The deck between a robot's base and its body. Positions are (ahead, sideways) in mm from the robot's centre; ± means both.

- Below: four 40 mm square uprights at (±48, ±118), M8 threads in their ends.
- Above: two 40 mm masts at (0, ±60), M8; their angle brackets screw down at (±70, ±60), M5. They carry 26 kg and a push of 130 N, 956 mm up.
- M4 fixings: shell brackets (±130 and ±143, ±169), converters (±42, ±176), speakers (±134, ±20), standby battery (−180, ±60), front shell (202, ±110).
- Antenna: M12 stud at (180, 0).
- Screwdriver access from above to (−166, ±115) and (−178, ±75).
- Passages for the main harness in the middle, converter leads at (±72, ±176), and warm air.
- Room: a rounded square 451 mm across, corner radius 155 mm.
- 300 a year; once the deck is in place, its underside can't be reached for nuts.

A flat plate with many holes is a laser job: 6 mm S235, 442 mm across, which leaves 4.5 mm to the shells. It is then tapped in a jig and zinc-plated.

The push decides the strength. 130 N × 956 mm is 124 N·m. Across the middle, 358 mm of metal is left beside the harness opening and the mast holes, so the stress is 124,000 / (358 × 36 / 6) = 58 MPa.

As nuts can't be reached, the M4 and M5 threads are cut in the plate itself, and 6 mm gives M5 more than its own diameter of thread. The M8 screws pass through 9 mm holes into uprights and masts.

The harness rises through a 60 × 66 mm opening. Four 60 mm holes at (±150, ±104) let air up, and the rear two also let a driver down to the screws at (−166, ±115). Two 10 mm holes serve the other pair.

The part in CadQuery (millimetres):

```python
"""Upper plate. The nose points to -x, so what lies ahead has a negative x."""

import math
import cadquery as cq

BASE_HALF, BASE_CORNER_R, BASE_CROWN_R = 250, 180, 900
PARTING_DRAFT = 1  # the flanks meet at a slight ridge
TAB_Y = 110
TOP_TAB_X = 202
FIX_X = 160
FIX_Y = 169
DECK_T = 6
DECK_INSET = 29
PROFILE = 40
UPRIGHT_X, UPRIGHT_Y, MAST_Y = 48, 118, 60
STANDBY_X = 180
STANDBY_SCREW_Y = 60
GUSSET_HOLE = 50
BRACKET_SCREWS = (17, 30)
BOX_FRONT = -135
BOX_REAR = 168
BOX_LID_SCREWS = [(x, y) for x in (BOX_FRONT - 10, BOX_REAR + 10) for y in (-75, 75)]
CONVERTER_Y, CONVERTER_SCREW_X, CONVERTER_LEAD_X, ANTENNA_X = 176, 42, 72, -180
SPEAKER_FOOT_SCREWS = [(134, -20), (134, 20)]


def grid(xs, ys):
    return [(x, y) for x in xs for y in ys]


def pair(half, middle=0):
    return middle - half, middle + half


def sin(degrees):
    return math.sin(math.radians(degrees))


def cos(degrees):
    return math.cos(math.radians(degrees))


Z = cq.Vector(0, 0, 1)
SIDES = (-1, 1)
NOSE_CENTRE = cq.Vector(BASE_HALF - BASE_CROWN_R, 0)
FLANK_CENTRE = cq.Vector(-BASE_CROWN_R * sin(PARTING_DRAFT), BASE_HALF - BASE_CROWN_R * cos(PARTING_DRAFT))
CHORD = FLANK_CENTRE - NOSE_CENTRE
CORNER_CENTRE = NOSE_CENTRE + CHORD * 0.5 + Z.cross(CHORD.normalized()) * math.sqrt((BASE_CROWN_R - BASE_CORNER_R) ** 2 - CHORD.Length ** 2 / 4)
CORNER_FROM, CORNER_TO = ((CORNER_CENTRE - centre).normalized() for centre in (NOSE_CENTRE, FLANK_CENTRE))


def base_plan(inset):
    """Half of the base's outline: a crowned flank, a corner, the crowned nose, a corner and a flank."""
    corner, crown = BASE_CORNER_R - inset, BASE_CROWN_R - inset
    seam = cq.Vector(0, FLANK_CENTRE.y + math.sqrt(crown ** 2 - FLANK_CENTRE.x ** 2))
    half = [seam, FLANK_CENTRE + (CORNER_TO + (seam - FLANK_CENTRE).normalized()).normalized() * crown,
            *(CORNER_CENTRE + way.normalized() * corner for way in (CORNER_TO, CORNER_TO + CORNER_FROM, CORNER_FROM))]
    return [(p.x, p.y) for p in half] + [(BASE_HALF - inset, 0)] + [(p.x, -p.y) for p in reversed(half)]


UPRIGHTS = grid(pair(UPRIGHT_X), pair(UPRIGHT_Y))
STANDBY_SCREWS = grid([STANDBY_X], pair(STANDBY_SCREW_Y))
GUSSET_FEET = grid(pair(PROFILE / 2 + GUSSET_HOLE), pair(MAST_Y))
BRACKET_FEET = [(s * (FIX_X - back), y) for s in SIDES for y in pair(FIX_Y) for back in BRACKET_SCREWS]
CONVERTER_SCREWS = grid(pair(CONVERTER_SCREW_X), pair(CONVERTER_Y))


def ahead(spots):
    """Spots of a piece that is built facing +x, once it faces the nose."""
    return [(-x, -y) for x, y in spots]


def base_plate(inset, t):
    half = base_plan(inset)
    points = half + ahead(half[1:])
    outline = cq.Workplane("XY").moveTo(*points[0])
    for k in range(1, len(points), 2):
        outline = outline.threePointArc(points[k], points[k + 1])
    return outline.close().extrude(t)


opening = cq.Workplane("XY").box(60, 66, DECK_T, centered=(True, True, False)).edges("|Z").fillet(10)

plate = base_plate(DECK_INSET, DECK_T).cut(opening)
for d, spots in (
    (60, grid(pair(150), pair(104))),  # for warm air; the rear two also let a screwdriver down
    (26, grid(pair(CONVERTER_LEAD_X), pair(CONVERTER_Y))),
    (12.5, [(ANTENNA_X, 0)]),
    (10, BOX_LID_SCREWS[2:]),  # for the driver
    (9, UPRIGHTS + grid([0], pair(MAST_Y))),
    (5, GUSSET_FEET),
    (4, BRACKET_FEET + CONVERTER_SCREWS + STANDBY_SCREWS + SPEAKER_FOOT_SCREWS + ahead(SPEAKER_FOOT_SCREWS) + grid([-TOP_TAB_X], pair(TAB_Y))),
):
    plate = plate.cut(cq.Workplane("XY").pushPoints(spots).circle(d / 2).extrude(DECK_T))

result = plate
```
